This panel closes the rear of a mobile robot's sloping skirt and is also its control panel. Thirty a year.

Datum: the middle of the deck's rear edge, measured down the slope in the panel's plane.
- Brackets: M4 threads 16 mm down, at 75.5 and 100.5 mm to either side. Each bracket covers 67 to 109 mm from the middle and reaches 40 mm down.
- Neighbouring panels meet this one along lines from 172 mm to either side at the top to 225 mm at 120 mm down. Keep a narrow gap.
- Fittings: emergency stop (40 mm head), main switch, charge socket, antenna (36 mm) and reset button. All have 22 mm barrels and 27 mm nuts behind the panel.
- The stop must stand apart from the others and be firm when struck.
- Hands and clothing brush the edges.

The panel is flat, so it is laser cut from 3 mm 5052 without a bend or a tool. Its sides follow the corner lines and stop about 0.3 mm short of them, so two panels leave a gap of about 0.5 mm at their inner faces. The edges are cut square, so the gap opens to about 3 mm on the outside. Four 5 mm holes give the M4 screws some play for lining up.

The five fittings need 22.4 mm holes. Main switch, charge socket, antenna and reset button stand in a row 68 mm down. A nut is about 31 mm across its corners, so it ends some 12 mm below the brackets. The emergency stop stands alone, 38 mm down and 135 mm from the middle, beside a bracket. There a blow acts 22 mm below the screw line and 34.5 mm outside the last screw. That is 41 mm from the nearest screw, against 53 mm or more for the row, so the panel gives less.

The cut edges are deburred for hands, and the panel is powder coated. Deburring alone would leave the two lower corners as sharp points of 66°, which can scratch a hand or catch clothing, so both are rounded to a radius of 3 mm. The gap to the next panel widens there, over its last 5 mm. The neighbouring panels end in sharp points beside these corners, which the rounding would leave bare, so their designer is asked to round those to 3 mm too.

CAD program (FreeCAD, mm):

```python
"""Rear panel."""

import math
import FreeCAD as App
import Part
from FreeCAD import Vector

DECK_Z = 510
MIDDLE_Y = 240
DECK_END_Y = -181
DECK_END_X = 172
DECK_SIDE_Y = 34
DECK_SIDE_X = 278
SKIRT_H, SKIRT_T, SKIRT_END_OUT, SKIRT_SIDE_OUT, SKIRT_GAP = 99, 3, 68, 78, 0.4
BRACKET_PITCH = 25
BRACKET_DOWN = 16
PANEL_HOLE_D = 22.4
CORNER_R = 3  # on the lower corners, which hands and clothing brush
REAR_PANEL_HOLES = [(-135, -38), *[(x, -68) for x in (-45, 45, 135, -90)]]


def rods(d, z0, z1, at=((0, 0),)):
    return [Part.makeCylinder(d / 2, z1 - z0, Vector(x, y, z0)) for x, y in at]


DECK_RIGHT = [(DECK_END_X, DECK_END_Y), (DECK_SIDE_X, DECK_SIDE_Y), (DECK_SIDE_X, 2 * MIDDLE_Y - DECK_SIDE_Y), (DECK_END_X, 2 * MIDDLE_Y - DECK_END_Y)]
DECK_CORNERS = DECK_RIGHT + [(-x, y) for x, y in DECK_RIGHT[::-1]]
EDGE_BRACKETS = [(-88, 88), (10,), (-73, 73), (-10,)] * 2


def deck_edge(k):
    """The middle of the deck's top edge: x along it, y inward."""
    a, b = Vector(*DECK_CORNERS[k - 1], DECK_Z), Vector(*DECK_CORNERS[k], DECK_Z)
    angle = math.degrees(math.atan2(b.y - a.y, b.x - a.x))
    return App.Placement((a + b) * 0.5, App.Rotation(Vector(0, 0, 1), angle))


def skirt_slope(k):
    return math.degrees(math.atan2(SKIRT_H, SKIRT_SIDE_OUT if k % 4 else SKIRT_END_OUT))


def skirt_face(k):
    """The inner face of a skirt panel, from its deck edge; y runs up the slope."""
    return App.Placement(Vector(0, -SKIRT_GAP, 0), App.Rotation(Vector(1, 0, 0), skirt_slope(k)))


def bracket_holes(middles, y):
    return [(x + side * BRACKET_PITCH / 2, y) for x in middles for side in (-1, 1)]


k = 0

place, length = deck_edge(k) * skirt_face(k), SKIRT_H / math.sin(math.radians(skirt_slope(k)))


def side_point(other, y):
    """The point at height y where the panel's inner face meets its neighbour's, less half the gap."""
    neighbour = place.inverse() * deck_edge(other) * skirt_face(other)
    n = neighbour.Rotation.multVec(Vector(0, 0, 1))
    p = neighbour.Base - n * (SKIRT_GAP / 2)
    return Vector(p.x + (n.y * (p.y - y) + n.z * p.z) / n.x, y, 0)


corners = [side_point(k - 1, -length), side_point(k + 1, -length), side_point(k + 1, -1.5), side_point(k - 1, -1.5)]
facet = Part.Face(Part.makePolygon(corners + corners[:1]))
panel = facet.extrude(Vector(0, 0, SKIRT_T))
lower_corners = [e for e in panel.Edges if e.BoundBox.ZLength > SKIRT_T / 2 and e.CenterOfMass.y < -length + 0.01]
panel = panel.makeFillet(CORNER_R, lower_corners)
panel = panel.cut(
    rods(5, 0, SKIRT_T, bracket_holes(EDGE_BRACKETS[k], -BRACKET_DOWN))
    + rods(PANEL_HOLE_D, 0, SKIRT_T, REAR_PANEL_HOLES)
)

result = panel
Part.show(result)
```
